In the turning base joint of a welding robot, a fixed tube must lead the cables up the middle and keep them apart from the gears and grease around it. Measured up from the floor of a seat in the base, 76 mm across and 4 deep, the parts it meets are a reducer carrier that covers the seat at 4, with a 66.6 mm hole; a spinning hollow input with a 56 mm bore; and a 50 mm shaft seal at 114 to 122, whose lip runs at 116 and turns ±165 degrees. An O-ring of 68 mm outside diameter lies in the seat's floor, the largest plug to be threaded through is 22 x 27 mm beside a 16 mm loom, and 300 tubes are made a year.

The tube has to be a seal journal, a cable duct and its own fastening. I turn it from hollow C45 bar in one chucking, zinc plate it, and only then grind the outside to size, because the lip needs bare steel and would wear through the soft zinc.

The seal sets the 50 mm outside, which leaves 3 mm all round in the spinning 56 mm bore. A 43 mm bore lets the plug pass beside the loom and leaves a 3.5 mm wall. Both ends of the bore are chamfered by 1 mm for the cables' sake.

At the foot, a collar 75.9 across and 3.9 thick lies in the seat. The carrier traps its rim, so the tube needs no screws. The 0.1 mm of height to spare lets the carrier seat on the base first, while the O-ring presses the collar up.

The tube is 121 long. A lead-in cone takes the last 3.2 mm, and the seal's lip runs about 2 mm below the cone. The cone comes in by 1.75 mm a side, to the 46.5 mm that a seal for a 50 mm shaft wants. With 1 mm a side the tube would narrow only to 48 mm, and its end could catch the lip. The length of 3.2 mm keeps the cone's slope under 30 degrees, and 0.75 mm of flat rim is left beside the bore's chamfer.

The part in OpenSCAD (millimetres):

```openscad
// J1 cable tube.

$fn = 192;

TUBE_SEAT_D = 76;
TUBE_SEAT_DEPTH = 4;
J1_TUBE_D = 50;
J1_TUBE_BORE = 43;
J1_TUBE_L = 121;
J1_TUBE_COLLAR = [TUBE_SEAT_D - 0.1, TUBE_SEAT_DEPTH - 0.1];  // diameter, thickness
J1_TUBE_CONE = [1.75, 3.2];  // the lead-in for the seal's lip: radial, axial

module tube() {
    r = J1_TUBE_D / 2;
    inner = J1_TUBE_BORE / 2;
    collar = J1_TUBE_COLLAR[0];
    t = J1_TUBE_COLLAR[1];

    rotate_extrude()
        polygon([
            [inner + 1, 0],
            [collar / 2, 0],
            [collar / 2, t],
            [r, t],
            [r, J1_TUBE_L - J1_TUBE_CONE[1]],
            [r - J1_TUBE_CONE[0], J1_TUBE_L],
            [inner + 1, J1_TUBE_L],
            [inner, J1_TUBE_L - 1],
            [inner, 1]
        ]);
}

tube();
```
